This plate closes the rear of a wafer slide's body and holds the ball screw's thrust bearing. Positions are (right, up) in mm from the screw's axis, as seen from the front.

- Body, in front: 118 x 60 mm end face; M5 threads at (±54, -25.5) and (±54, 22.5); two 4 mm dowels at (±28, -25.5), standing out 5.
- Bearing unit, from the front: 36 mm spigot, 17 long, four M4 on a 44 mm circle at 45°. The spigot's end must also centre the drive plate behind.
- Drive plate, flat on the rear face: M5 at (±24.5, -16) and (±24.5, 14), a 4 mm dowel at (38, 10).
- Drive block, rear face: M5 at (20, 41.5) and (54, 41.5).
- Cover: 102 wide, underside at 46.7, M3 at ±41.5, 4.5 ahead of the rear face.
- Rubber stop, front face: M5 screw at (0, 37).
- Earth: the motor's protective earth passes from the drive plate through this plate to the body, by the M5 screws of both joints, with serrated washers, 9 x 0.6 mm, under their heads.
- Loads: 510 N thrust; about 1.5 kN on the stop.
- 200 a year.

The plate sets the screw's line, so the bearing bore and the dowel holes matter most. It is milled from 6061-T6 plate on both faces, then on edge for the cover's seat. It is left bare, not anodised, because the earth passes through its M5 threads and the floors of the body screws' counterbores.

It is 15 mm thick. The 17 mm spigot therefore stands 2 mm proud at the rear, enough to centre the drive plate. The 36 mm bore has a 0.5 mm lead-in at the front.

One body dowel enters a 4.03 mm hole and the other a level slot. The slot absorbs error in the dowels' spacing, while the pair still fixes height and angle.

The body screws and the stop's screw are counterbored from the rear and leave 5 mm under their heads. The heads must be sunk, because the drive plate lies flat over some of them.

The outline is 120 x 80.9 mm. The cover's seat is 102.4 mm wide, 0.2 mm clear on each side, between two low ears.

The model, in CadQuery:

```python
"""Rear plate, built lying on its rear face: X runs right, as seen from the front, and Y up from the screw's axis; Z runs forward from the rear face."""

import cadquery as cq

LEAD_IN = 0.5
PITCH = {2: 0.4, 3: 0.5, 4: 0.7, 5: 0.8, 6: 1}
CLEARANCE = {2: 2.4, 3: 3.4, 4: 4.5, 5: 5.5}
COUNTERBORE = {3: 6.5, 4: 8, 5: 9.5}
DOWEL_TIGHT = 3.98
DOWEL_FREE = 4.03
DOWEL_SLOT, DOWEL_REACH = 2, 5.5  # the rear plate takes one dowel in a hole and the other in a level slot
DRILL_POINT = 0.3  # a 118 degree point's length, in diameters


def blind_hole(d, depth, pilot_d, pilot_depth, mouth=0):
    """A blind hole as the drill leaves it, opened to d; it runs up from the origin."""
    entry = [(mouth / 2, 0), (d / 2, (mouth - d) / 2)] if mouth else [(d / 2, 0)]
    profile = [(0, 0), *entry, (d / 2, depth), (pilot_d / 2, depth), (pilot_d / 2, pilot_depth),
               (0, pilot_depth + DRILL_POINT * pilot_d)]
    return cq.Workplane("XZ").polyline(profile).close().revolve(360, (0, 0), (0, 1)).val()


def tapped(m, depth):
    return blind_hole(m, depth, m - PITCH[m], depth + 1.5 * PITCH[m] + 0.2)


def reamed(d, depth):
    return blind_hole(d, depth, round(d) - (0.1 if d < 5 else 0.2), depth + 0.6, d + 0.6)


def place(hole, plane, spots):
    """Copies of a hole at spots on a plane, running along the plane's normal."""
    return cq.Workplane(plane).pushPoints(spots).eachpoint(lambda loc: hole.moved(loc), True)


def both_sides(x, *ys):
    return [(side * x, y) for y in ys for side in (1, -1)]


def symmetric(half):
    """A closed outline from its right half. Corners are (x, y), anticlockwise."""
    return half + [(-x, y) for x, y in reversed(half)]


REAR_T = 15
FIXED_PILOT = 36
FIXED_FLANGE = 44
BUMPER_H = 37
BODY_H = 30
RIB_T = 9
PORT_X = 54
PORT_LOW_H = -25.5
PORT_HIGH_H = 22.5
PORTS = both_sides(PORT_X, PORT_LOW_H, PORT_HIGH_H)
MOUNT_X = 28
END_DOWELS = both_sides(MOUNT_X, RIB_T / 2 - BODY_H)  # they stand in the body's end and locate this plate
COVER_X = 51
COVER_SEAT_H = 46.7
COVER_REAR_X = 41.5
COVER_EDGE = 4.5
COVER_PLAY = 0.2
DRIVE_SPOTS, DRIVE_DOWEL = both_sides(24.5, -16, 14), (38, 10)
BLOCK_SPOTS = [(20, 41.5), (54, 41.5)]
END_X, END_GRIP = 60, 5
REAR_LOW_H, REAR_TOP_H, REAR_CORNER, REAR_LOW_CORNER = -31.5, 49.4, 4, 3.5


def end_outline(low, top, low_corner, top_corner):
    return symmetric([(END_X - low_corner, low), (END_X, low + low_corner), (END_X, top - top_corner), (END_X - top_corner, top)])


REAR_OUTLINE = end_outline(REAR_LOW_H, REAR_TOP_H, REAR_LOW_CORNER, REAR_CORNER)
END_SPOTS = PORTS + [(0, BUMPER_H)]

REAR_FACE = cq.Plane.named("XY")
COVER_SEAT = cq.Plane.named("XZ", origin=(0, COVER_SEAT_H, 0))
FRONT_DOWEL = cq.Plane(origin=(*END_DOWELS[0], REAR_T), xDir=(1, 0, 0), normal=(0, 0, -1))

plate = cq.Workplane("XY").polyline(REAR_OUTLINE).close().extrude(REAR_T)

# the cover's seat
plate = plate.cut(
    cq.Workplane("XY", origin=(0, COVER_SEAT_H, 0))
    .box(2 * (COVER_X + COVER_PLAY), REAR_TOP_H - COVER_SEAT_H, REAR_T, centered=(True, False, False))
)

# for the bearing unit's spigot
plate = (
    plate.faces(">Z").workplane(origin=(0, 0, 0)).hole(FIXED_PILOT)
    .faces(">Z").edges("%CIRCLE").chamfer(LEAD_IN)
)

# The slot for the rear plate's second dowel.
plate = plate.cut(
    cq.Workplane("XY", origin=(0, 0, REAR_T))
    .center(*END_DOWELS[1])
    .slot2D(DOWEL_SLOT + DOWEL_FREE, DOWEL_FREE)
    .extrude(-DOWEL_REACH)
)

# through holes
plate = (
    plate.faces(">Z").workplane(origin=(0, 0, 0))
    .pushPoints(END_SPOTS).hole(CLEARANCE[5])
    .pushPoints(DRIVE_SPOTS).hole(5)
    .polarArray(FIXED_FLANGE / 2, 45, 360, 4).hole(4)
)

# counterbores in the rear face
plate = plate.cut(
    cq.Workplane("XY").pushPoints(END_SPOTS).circle(COUNTERBORE[5] / 2).extrude(REAR_T - END_GRIP)
)

# blind holes
plate = (
    plate.cut(place(tapped(5, 10.5), REAR_FACE, BLOCK_SPOTS))
    .cut(place(reamed(DOWEL_TIGHT, 5), REAR_FACE, [DRIVE_DOWEL]))
    .cut(place(reamed(DOWEL_FREE, DOWEL_REACH), FRONT_DOWEL, [(0, 0)]))
    .cut(place(tapped(3, 7), COVER_SEAT, both_sides(COVER_REAR_X, COVER_EDGE)))
)

result = plate
```
